At a robot's elbow, a toothed wheel driven by a belt must carry and turn the whole outer arm. It turns twice for each turn of the inner arm round a fixed 72-tooth wheel.

Heights are from the shaft's bearing shoulder.
- Shaft: 30 mm, fixed, for two 30 x 42 x 7 angular contact bearings, 25 degrees, back to back. The upper one is clamped at 34.5 mm.
- Belt: HTD 5M, 10 mm wide, its middle at 6 mm; 230 N in each run, 384 N peak pull.
- The outer arm's spacer fits over the top with a 60 mm socket 4.5 mm deep, six M4 screws on a 51 mm circle, and a 3 mm dowel at 25.5 mm radius, midway between two screws and 5 mm deep in the wheel.
- One tooth space lies 3.0 degrees anticlockwise of the dowel, seen from above, because it sets the arm's heading.
- Loads: 25 N m tilting, 11 N m torque.
- 150 a year.

Half of 72 gives 36 teeth, 56.2 mm over the tips. The wheel and the arm's support become one piece, so no joint lies between belt and bearings.

It is turned from 6061-T6 with a bearing seat at each end. The bearing centres lie 27.5 mm apart. Back to back, their contact lines meet the axis 18 x tan 25 = 8.4 mm further out at each end, 44.3 mm apart, and the tilting load is 25 / 0.0443 = about 0.56 kN on each. A bore of 38.4 mm between the seats gives both outer rings a shoulder.

The teeth take the lowest 11.5 mm. Above them the neck is 60 mm across, so it also stops the belt from climbing. Below the grooves, 4.9 mm of wall remains round the bearing.

The neck's top has six M4 threads and the dowel hole. The grooves are milled from that hole's angle, then hard anodised against wear. The bearing seats, the neck's top 4.5 mm, the threads and the dowel hole are masked: a layer 0.05 mm thick would close the seats by about 0.05 mm, and their press fit is only 0.02 mm.

CAD program (CadQuery, mm):

```python
"""Elbow pulley."""

import math
import cadquery as cq

SHOULDER_ANGLE = -8  # inner link, from the pose in which the links overlap
EDGE = 0.4  # lead-in on every turned edge
PILOT_PLAY = 0.05  # comes off each spigot
GRIP = 0.02
POINT = 140  # drill point
THREAD = {3: (0.5, 2.5), 4: (0.7, 3.3), 5: (0.8, 4.2), 6: (1, 5)}  # pitch, core hole
CLOCK_DOWEL = (3, 10)  # sets the arm's heading: diameter, and twice the length that sits in the wheel
PIVOT_BEARING = (30, 42, 7)
IDLER_BEARING = (17, 35, 10)
RING_SHARE = 0.3  # each ring's part of a bearing's section
LINK = 279.4
NECK_D = 60
NECK_SCREW_R = 25.5
ELBOW_SEAT = 7.5
ELBOW_TOP = 42
PITCH = 5
PITCH_DEPTH = 0.57
TEETH_H = 11.5
GROOVE_DEPTH, GROOVE_R, GROOVE_FLARE, GROOVE_TIP_R = 2.2, 1.62, 6, 0.48  # HTD 5M groove, with room for the anodising
INNER_TEETH = (72, 36)
INNER_BELT_TEETH = 167
BELT_STRETCH = 1
IDLER_X = 145


def polar(r, angle):
    return r * math.cos(math.radians(angle)), r * math.sin(math.radians(angle))


def circle_of(r, count, first=0):
    return [polar(r, first + k * 360 / count) for k in range(count)]


def ring_id(bearing):
    """Inside of a bearing's outer ring."""
    return round(bearing[1] - RING_SHARE * (bearing[1] - bearing[0]), 1)


def pitch_r(teeth, pitch=PITCH):
    return teeth * pitch / (2 * math.pi)


def tip_r(teeth):
    return round(pitch_r(teeth) - PITCH_DEPTH, 2)


ELBOW_TURN = 180 - 2 * SHOULDER_ANGLE
NECK_SCREWS = circle_of(NECK_SCREW_R, 6, 30)
NECK_PIN = [(NECK_SCREW_R, 0)]


def belt_line(wheels):
    """For wheels (x, y, pitch radius) in anticlockwise order, the radius negative where the belt's back runs on one:
    for each, the heading at which the belt arrives, the length that lies on it and the straight run that follows."""
    leaving = []
    for (x0, y0, r0), (x1, y1, r1) in zip(wheels, wheels[1:] + wheels[:1]):
        span = math.hypot(x1 - x0, y1 - y0)
        leaving.append((math.atan2(y1 - y0, x1 - x0) - math.asin((r1 - r0) / span), math.sqrt(span ** 2 - (r1 - r0) ** 2)))
    return [(came, abs(r) * (math.copysign(1, r) * (goes - came) % math.tau), run) for (_, _, r), (came, _), (goes, run) in zip(wheels, leaving[-1:] + leaving, leaving)]


def belt_point(wheels, s, out):
    """The point s along the pitch line and out beyond it."""
    line = belt_line(wheels)
    s %= sum(wrap + run for _, wrap, run in line)
    for (x, y, r), (came, wrap, run) in zip(wheels, line):
        if s <= wrap + run:
            heading, on_run = came + min(s, wrap) / r, max(s - wrap, 0)
            return x + (r + out) * math.sin(heading) + on_run * math.cos(heading), y - (r + out) * math.cos(heading) + on_run * math.sin(heading)
        s -= wrap + run


def tooth_place(wheels, k, pitch):
    """How far along the pitch line the belt's tooth k lies. Both runs pull alike, so each has half of the belt's stretch."""
    line = belt_line(wheels)
    stretch = math.remainder(sum(wrap + run for _, wrap, run in line), pitch)
    _, first_wrap, first_run = line[0]
    return k * pitch + (stretch / 2 if k * pitch > first_wrap + first_run / 2 else 0)


def groove_angle(wheels, index, pitch=PITCH):
    """Where a tooth of the belt lies on that wheel."""
    k = math.ceil(sum(wrap + run for _, wrap, run in belt_line(wheels)[:index]) / pitch)
    x, y = belt_point(wheels, tooth_place(wheels, k, pitch), 0)
    return math.degrees(math.atan2(y - wheels[index][1], x - wheels[index][0]))


def link_wheels(teeth, belt_teeth):
    """A link's two pulleys, with the idler pushed in until the belt has its working stretch."""
    slack, taut = -80, 0
    for _ in range(40):
        y = (slack + taut) / 2
        wheels = [(0, 0, pitch_r(teeth[0])), (IDLER_X, y, -IDLER_BEARING[1] / 2 - BELT_BACK[PITCH]), (LINK, 0, pitch_r(teeth[1]))]
        line = belt_line(wheels)
        slack, taut = (y, taut) if line[1][1] > 50 or sum(wrap + run for _, wrap, run in line) < belt_teeth * PITCH + BELT_STRETCH else (slack, y)
    return wheels


BELT_BACK = {5: 1.17, 3: 0.85}  # beyond the pitch line
INNER_WHEELS = link_wheels(INNER_TEETH, INNER_BELT_TEETH)


def drilled(body, points, z, d, depth):
    """Blind holes that end in the drill's point."""
    point = d / 2 / math.tan(math.radians(POINT / 2))
    drill = (
        cq.Workplane("XZ")
        .polyline([(0, 0), (d / 2, 0), (d / 2, -depth), (0, -depth - point)])
        .close()
        .revolve(360, (0, 0, 0), (0, 1, 0))
        .val()
    )
    return body.cut(cq.Workplane("XY", origin=(0, 0, z)).pushPoints(points).eachpoint(lambda loc: drill.moved(loc)))


def tapped(body, points, z, size, depth):
    """Blind threads, with two pitches of core hole under them."""
    pitch, core = THREAD[size]
    threads = cq.Workplane("XY", origin=(0, 0, z)).pushPoints(points).circle(size / 2).extrude(-depth)
    return drilled(body.cut(threads), points, z, core, depth + 2 * pitch)


def dowelled(body, points, z, dowel, fit):
    """Blind holes, 1 deeper than the dowel goes in."""
    return drilled(body, points, z, dowel[0] + fit, dowel[1] / 2 + 1)


def section(corners, edge=EDGE):
    """Half section of a round piece from (diameter, z) corners, anticlockwise; its outside corners get a lead-in."""
    points = [cq.Vector(d / 2, z) for d, z in corners]
    outline = []
    for before, here, after in zip(points[-1:] + points, points, points[1:] + points[:1]):
        a, b = before - here, after - here
        if a.cross(b).z < 0 and abs(a.dot(b)) < 1e-6 and min(a.Length, b.Length) > 2.2 * edge:
            outline += [here + a.normalized() * edge, here + b.normalized() * edge]
        else:
            outline.append(here)
    return [(p.x, p.y) for p in outline]


def groove_side(teeth):
    """One side of the groove that lies on x: where the flank begins and ends, and where the tip radius meets the land."""
    tips, along, across = tip_r(teeth), cq.Vector(*polar(1, GROOVE_FLARE)), cq.Vector(*polar(1, GROOVE_FLARE + 90))
    root = cq.Vector(tips - GROOVE_DEPTH + GROOVE_R, 0)
    beside = root + across * (GROOVE_R + GROOVE_TIP_R)
    flank = along * (math.sqrt((tips - GROOVE_TIP_R) ** 2 - beside.dot(across) ** 2) - beside.dot(along))
    return [(p.x, p.y) for p in (root + across * GROOVE_R, root + across * GROOVE_R + flank, (beside + flank).normalized() * tips)]


def grooves(teeth, first):
    """HTD grooves: a round root, flared flanks and a radius at each tip."""
    low, high, land = groove_side(teeth)
    groove = (
        cq.Workplane("XY")
        .moveTo(land[0] + 1, -land[1])
        .lineTo(land[0], -land[1])
        .radiusArc((high[0], -high[1]), -GROOVE_TIP_R)
        .lineTo(low[0], -low[1])
        .radiusArc(low, GROOVE_R)
        .lineTo(*high)
        .radiusArc(land, -GROOVE_TIP_R)
        .lineTo(land[0] + 1, land[1])
        .close()
        .extrude(TEETH_H)
        .val()
    )
    return cq.Workplane("XY").polarArray(0, first, 360, teeth).eachpoint(lambda loc: groove.moved(loc))


ELBOW_GROOVE = groove_angle(INNER_WHEELS, 2) - ELBOW_TURN
teeth = INNER_TEETH[1]
first = ELBOW_GROOVE
height = ELBOW_TOP - ELBOW_SEAT

tips, width = 2 * tip_r(teeth), PIVOT_BEARING[2]
neck, seat, bore = NECK_D - PILOT_PLAY, PIVOT_BEARING[1] - GRIP, ring_id(PIVOT_BEARING)
pulley = (
    cq.Workplane("XZ")
    .polyline(section([(seat, 0), (tips, 0), (tips, TEETH_H), (neck, TEETH_H), (neck, height), (seat, height), (seat, height - width), (bore, height - width), (bore, width), (seat, width)]))
    .close()
    .revolve(360, (0, 0, 0), (0, 1, 0))
    .cut(grooves(teeth, first))
)
pulley = tapped(pulley, NECK_SCREWS, height, 4, 11)
pulley = dowelled(pulley, NECK_PIN, height, CLOCK_DOWEL, -GRIP)

result = pulley
```
